- Function: final gear of a micro servo, fixed to the output shaft
- Torque: 0.49 N m at stall, in both directions
- Datum: the wheel's underside, z up, mm
- Shaft: hexagon 3.2 across flats, its corners turned to 3.45 across, entering from above; the wheel has z = 0 to 2.6 of it, and a stop plate rests on top
- Driving pinion: 8 teeth, module 0.3, 20 degrees, profile shift +0.55, 58 HRC, axis 6.0 away, teeth from z = -0.25 to 2.7
- Ratio 4:1
- Space: 10.2 across; another gear turns at z = -0.2
- The wheel must not work loose on the shaft
- Quantity: 50,000 a year

At a pitch radius of 4.8, stall puts 0.49 / 0.0048 = 102 N on the teeth. The pinion is at 58 HRC, and a softer wheel would wear first, so this one is 16MnCr5, case-hardened too. It is turned, broached and hobbed before hardening.

It has 32 teeth over the full 2.6 of face. Shifted inward by 0.5, it is 9.9 across and fits the 10.2 space.

The hexagonal hole is 0.01 smaller than the shaft across the flats, which holds the wheel without a screw. Its corners are rounded to 0.4, which avoids sharp notches in a hardened, pressed part, and they stay about 0.06 clear of the shaft's corners. A countersink on the upper face leads the hexagon in.

The underside is ground after hardening, since another gear turns 0.2 below it.

The part in build123d (millimetres):

```python
"""Output wheel. With a lead-in for the shaft's hexagon."""

from math import acos, cos, pi, radians, sin, tan
from build123d import *

MODULE = 0.3  # the same as the driving pinion's
PRESSURE_ANGLE = 20
WHEEL_SHIFT = -0.5
WHEEL_THINNING = 0.03  # leaves a backlash of 0.02 against the pinions
WHEEL_TEETH = 32
TOP_TEETH = 31
WHEEL_D = {teeth: MODULE * (teeth + 2 + 2 * WHEEL_SHIFT) for teeth in (WHEEL_TEETH, TOP_TEETH)}
OUTPUT_FACE = 2.6
BREAK = 0.1
HEX_AF = 3.2
HEX_PRESS = 0.01
HEX_CORNER_R = 0.4
HEX_KEY = 1.55
UP = (Align.CENTER, Align.CENTER, Align.MIN)


def polar(r, angle):
    return r * cos(angle), r * sin(angle)


def tooth_gaps(teeth, shift, backlash, tip_d):
    """The gaps between involute teeth, with a tooth on +x."""
    alpha = radians(PRESSURE_ANGLE)
    base_r, root_r = MODULE * teeth / 2 * cos(alpha), MODULE * (teeth / 2 + shift - 1.25)
    half_tooth = (pi / 2 + 2 * shift * tan(alpha) - backlash / MODULE) / teeth + tan(alpha) - alpha
    radii = [base_r + (tip_d / 2 + 0.01 - base_r) * (k / 4) ** 2 for k in range(5)]
    flank = [(r, pi / teeth - half_tooth + tan(acos(base_r / r)) - acos(base_r / r)) for r in radii]
    with BuildSketch(mode=Mode.PRIVATE) as gap:
        with BuildLine():
            for side in (-1, 1):
                Spline([polar(r, side * angle) for r, angle in flank])
                Line(polar(radii[-1], side * flank[-1][1]), (radii[-1] + MODULE, 0))
            ThreePointArc(polar(base_r, -flank[0][1]), (root_r, 0), polar(base_r, flank[0][1]))
        make_face()
    with BuildSketch(mode=Mode.PRIVATE) as gaps:
        with PolarLocations(0, teeth, start_angle=180 / teeth):
            add(gap.sketch)
    return gaps.sketch


def hexagon(play=0.0, keyed=True):
    """The section that carries wheel and stop plate, with round corners; the one toward +x may be cut back as a key."""
    with BuildSketch(mode=Mode.PRIVATE) as section:
        RegularPolygon((HEX_AF + play) / 2, 6, major_radius=False)
        fillet(section.vertices(), HEX_CORNER_R)
        if keyed:
            with Locations((HEX_KEY + play / 2, 0)):
                Rectangle(HEX_AF, HEX_AF, align=(Align.MIN, Align.CENTER), mode=Mode.SUBTRACT)
    return section.sketch


with BuildPart() as gear:
    Cylinder(WHEEL_D[WHEEL_TEETH] / 2, OUTPUT_FACE, align=UP)
    chamfer(gear.edges().filter_by(GeomType.CIRCLE), BREAK)
    extrude(tooth_gaps(WHEEL_TEETH, WHEEL_SHIFT, WHEEL_THINNING, WHEEL_D[WHEEL_TEETH]), OUTPUT_FACE, mode=Mode.SUBTRACT)
    extrude(hexagon(-HEX_PRESS, keyed=False), OUTPUT_FACE, mode=Mode.SUBTRACT)
    with Locations((0, 0, OUTPUT_FACE)):
        CounterSinkHole(HEX_AF / 2 - BREAK, HEX_AF / 2 + 0.3, OUTPUT_FACE, 90)

result = gear.part
```
